Each of a measuring machine's three belt drives needs a movable support for its return pulley, 450 a year in all. From the pulley shaft's axis, M5 threads in the seat lie 74, 96 and 118 mm behind it in one row midway between the belt's two runs, which are 27 mm apart; a jack screw pushes from behind, 5 mm above the seat, and the support must move 4 mm outward to tighten and 8 mm inward to slip the belt over the pulley's flanges. The bearing housing has a 36 mm pilot, a 56 mm flange, M4 clearance holes at ±16 mm both ways and a 26 mm bearing whose outer ring rests 8 mm above the seat; in the worst place the seat ends 57 mm behind the shaft inside an opening 66 mm wide, and the belt's two runs together pull with 740 N at 49 mm above the seat.

The support has to slide, then clamp hard. A flat plate of 160 × 56 × 10 mm does both, milled from 6061-T6 so that the bearing recess is square to the seat.

Three slots, 17.5 × 5.5 mm, lie in line on the 22 mm thread pitch. They are set 2 mm off the threads' nominal places, which divides the 12 mm of movement into 4 mm outward and 8 mm inward. Webs of 4.5 mm remain between them. One row keeps every screw between the belt's runs, where a driver reaches it.

The plain tail face takes the jack screw. At the other end a 36 mm recess, 2 mm deep, centres the housing, and a 22 mm hole leaves a rim under the bearing's outer ring.

The belt lifts the plate's nose, so 740 N × 44 mm acts past the seat's end as far as the first screw. Its slot leaves 50.5 mm of width, which bends to about 39 MPa. The plate's full width leaves 5 mm each side in the opening.

CAD program (FreeCAD, mm):

```python
"""Tension plate."""

import FreeCAD as App
import Part
from FreeCAD import Vector

DRIVE_T = 10
DRIVE_W = 56
DRIVE_NOSE = 30
DRIVE_TAIL = -130
TAKE_UP = 4
SLACK = 8
DRIVE_SCREWS = [(x, 0) for x in (-118, -96, -74)]  # a driver reaches them between the belt's runs
BARREL_D = 36
BARREL_PILOT = 2
BARREL_SCREW = 16
BARREL_MOUTH = 22


def both(size, middle=0):
    return (middle - size, middle + size)


def grid(first, second):
    return [(a, b) for a in first for b in second]


def less(spots, origin):
    """Spots, measured from another origin."""
    return [tuple(a - b for a, b in zip(spot, origin)) for spot in spots]


def drill(shape, spots, d, depth):
    holes = [Part.makeCylinder(d / 2, depth, Vector(x, y, DRIVE_T - depth)) for x, y in spots]
    return shape.cut(holes)


def window(shape, spots, width, height, depth):
    """A slot, width along x."""
    r = height / 2
    s = width / 2 - r
    z = DRIVE_T - depth
    wire = Part.Wire([
        Part.LineSegment(Vector(-s, -r, z), Vector(s, -r, z)).toShape(),
        Part.Arc(Vector(s, -r, z), Vector(s + r, 0, z), Vector(s, r, z)).toShape(),
        Part.LineSegment(Vector(s, r, z), Vector(-s, r, z)).toShape(),
        Part.Arc(Vector(-s, r, z), Vector(-s - r, 0, z), Vector(-s, -r, z)).toShape(),
    ])
    slot = Part.Face(wire).extrude(Vector(0, 0, depth))
    return shape.cut([slot.translated(Vector(x, y, 0)) for x, y in spots])


def round_corners(shape, x, radius):
    """Round the upright edges at one end of the plate."""
    edges = [
        e for e in shape.Edges
        if abs(e.BoundBox.ZLength - DRIVE_T) < 0.01 and abs(e.CenterOfMass.x - x) < 0.01
    ]
    return shape.makeFillet(radius, edges)


BARREL_SCREWS = grid(both(BARREL_SCREW), both(BARREL_SCREW))


def barrel_seat(shape):
    shape = drill(shape, [(0, 0)], BARREL_D, BARREL_PILOT)
    shape = drill(shape, [(0, 0)], BARREL_MOUTH, DRIVE_T)  # the rim holds the lower bearing's outer ring
    return drill(shape, BARREL_SCREWS, 4, DRIVE_T)


w = DRIVE_W / 2
plate = Part.makeBox(DRIVE_NOSE - DRIVE_TAIL, DRIVE_W, DRIVE_T, Vector(DRIVE_TAIL, -w, 0))
plate = round_corners(plate, DRIVE_TAIL, 3)
plate = round_corners(plate, DRIVE_NOSE, 6)
plate = barrel_seat(plate)
plate = window(plate, less(DRIVE_SCREWS, ((TAKE_UP - SLACK) / 2, 0)), 5.5 + SLACK + TAKE_UP, 5.5, DRIVE_T)

result = plate
Part.show(result)
```
